- Fixes a drone's battery connector at the tail, so that the lid can come off while the connector stays wired.
- Datum: frame centre, y forward; z from the top of the bottom plate.
- Posts: 5 mm round at (±12.2, -84.5). A soft part ends on them at z = 21, and the tail cap's sleeves start at z = 27.2.
- Connector: 15.6 wide, 8 deep, 15.8 high, centred at y = -92.5, foot at z = 27.2. Both broad faces have a groove 0.7 deep and 2.4 high, 1 mm above the foot.
- Two solder cups, 4.2 mm across and 7.2 apart, hang 4.5 mm below. Thick leads are soldered on before fitting.
- The cap surrounds the connector from z = 31 up.
- An antenna boss, 8.6 across, rises backward at 33.5° through y = -98, z = 18.7.
- Load: 50 N down at plugging in, and a pull at unplugging.
- 1,000 a year.

The connector arrives with its leads soldered on, so it cannot be threaded through a hole. I let it slide in from one side. The floor has a 4.8 mm slot, open to that side, for the cups. Once the cap is on, the connector cannot slide out again.

Slot, undercut ribs and sleeves in one small piece suit powder printing in PA12, with 0.2 mm of play a side.

Ribs in both walls enter the grooves by 0.55 mm and take the pull of unplugging. The push lands on a 3 mm floor. Behind the slot this floor is held only at its closed end: half the push, 25 N at about 7 mm, gives some 13 MPa there together with the 1.4 mm wall.

A beam 4 x 6.2 mm joins the cradle to sleeves that fill the posts from z = 21 to 27.2. The connector sits 8 mm behind the posts, so the sleeves also take 400 N·mm of tilt. The floor's rear edge passes just above the antenna boss.

The model, in CadQuery:

```python
"""Plug holder. It keeps the XT60 on the standoffs with its leads, so that the lid lifts off freely. The plug slides in from the right, and the cap shuts it in. Here z = 0 lies 6 mm below the top of the bottom plate, so every z is 6 more than in the brief."""

import cadquery as cq

PRINT_PLAY = 0.2  # a side, in the seats of sintered pieces
TAIL_POSTS = [(x, -84.5) for x in (12.2, -12.2)]
STANDOFF_D = 5
CAP_Z = 37
CAP_TOP = 49
SLEEVE_D, SLEEVE_BORE, SLEEVE_JOINT_Z = 7.4, STANDOFF_D + 2 * PRINT_PLAY, 27
XT60_Y = -92.5
XT60 = (15.6, 8, 15.8)
XT60_PITCH = 7.2
XT60_Z = CAP_TOP - XT60[2]
XT60_GROOVE_Z, XT60_GROOVE_H, XT60_GROOVE = 1, 2.4, 0.7  # the grip in both broad faces
CRADLE_WALL, CRADLE_FLOOR, CUP_SLOT = 1.4, 3, 4.8
CRADLE_BEAM = [(8.5, -85.5), (14.6, -85.5), (13, XT60_Y + 3)]


def both_sides(half):
    return [*half, *((-x, y) for x, y in reversed(half) if x)]


def block(x, y, z, length, width, height):
    """A box that starts at x and z and is centred on y."""
    return cq.Workplane("XY", origin=(x, y, z)).box(length, width, height, centered=(False, True, False))


wide, deep, _ = XT60
floor = XT60_Z - CRADLE_FLOOR
seat_x = -wide / 2 - PRINT_PLAY

sleeves = cq.Workplane("XY").workplane(offset=SLEEVE_JOINT_Z).pushPoints(TAIL_POSTS).circle(SLEEVE_D / 2).extrude(XT60_Z - SLEEVE_JOINT_Z)
beam = cq.Workplane("XY").workplane(offset=SLEEVE_JOINT_Z).polyline(both_sides(CRADLE_BEAM)).close().extrude(XT60_Z - SLEEVE_JOINT_Z)
holder = (
    beam.union(sleeves)
    .union(block(seat_x - CRADLE_WALL, XT60_Y, floor, wide + PRINT_PLAY + CRADLE_WALL, deep + 2 * (PRINT_PLAY + CRADLE_WALL), CAP_Z - floor))
    .cut(block(seat_x, XT60_Y, XT60_Z, 2 * wide, deep + 2 * PRINT_PLAY, XT60[2]))
)
for side in (1, -1):  # ribs
    rib_y = XT60_Y + side * (deep + 2 * PRINT_PLAY - XT60_GROOVE) / 2
    holder = holder.union(block(seat_x, rib_y, XT60_Z + XT60_GROOVE_Z + 0.1, wide + PRINT_PLAY, XT60_GROOVE + 0.1, XT60_GROOVE_H - 0.2))
holder = holder.cut(block(-(XT60_PITCH + CUP_SLOT) / 2, XT60_Y, floor, 2 * wide, CUP_SLOT, CRADLE_FLOOR))

standoffs = cq.Workplane("XY").workplane(offset=XT60_Z).pushPoints(TAIL_POSTS).circle(SLEEVE_D / 2 + PRINT_PLAY).extrude(XT60[2])
bores = cq.Workplane("XY").workplane(offset=SLEEVE_JOINT_Z).pushPoints(TAIL_POSTS).circle(SLEEVE_BORE / 2).extrude(CAP_TOP - SLEEVE_JOINT_Z)

result = holder.cut(standoffs).cut(bores)
```
